- Hinge pin between the forearm and the wrist of a palletizing arm. Datum: the middle of the forearm's tip.
- The tip has a 25 mm bore, 72 mm long (±36 mm). The pin is held fast there by one M8 set screw at the middle.
- On each side follow a spacer ring, from 36 to 47 mm, and a taper roller bearing of 25 mm bore, from 47 to 62 mm. Caps close both ends just beyond.
- The pin goes in from one side, after the wrist is in place.
- Worst load: 23 kN at one bearing, when a mechanical stop is struck at full speed.
- 300 a year.

Bending at the forearm's face sizes the pin: 23 kN × 18.5 mm, from there to the bearing's middle, is 425 N m. A 25 mm pin with a 15 mm bore has a section modulus of 1,335 mm³, so the stress is 320 MPa. I turn it from 42CrMo4 and harden and temper it to 38 HRC, where it yields near 1,000 MPa.

The bore costs only (15/25)⁴ = 13% of the strength and saves 0.17 kg at the far end of the arm.

The outside is one plain diameter, ground 0.02 mm under the bearings' bore over its whole length. It can therefore slide through from either side. It is 124 mm long and ends flush with the bearings, clear of the caps, and 1 mm chamfers lead it in.

The model, in CadQuery:

```python
"""Wrist pin."""

import cadquery as cq

BEARING_BORE = 25
SHIM = 0.5
CAP_SPIGOT = 3.5
EAR_OUTER = 66
RUN = 0.02  # what the pin is under the bore of its bearings
WRIST_CUP = EAR_OUTER - CAP_SPIGOT - SHIM  # the outer faces of the wrist's bearings
WRIST_PIN_LENGTH, WRIST_PIN_BORE, PIN_CHAMFER = 2 * WRIST_CUP, 15, 1

result = (
    cq.Workplane("XY")
    .circle((BEARING_BORE - RUN) / 2)
    .extrude(WRIST_PIN_LENGTH / 2, both=True)
    .faces("<Z or >Z")
    .edges()
    .chamfer(PIN_CHAMFER)
    .faces(">Z")
    .workplane()
    .hole(WRIST_PIN_BORE)
)
```
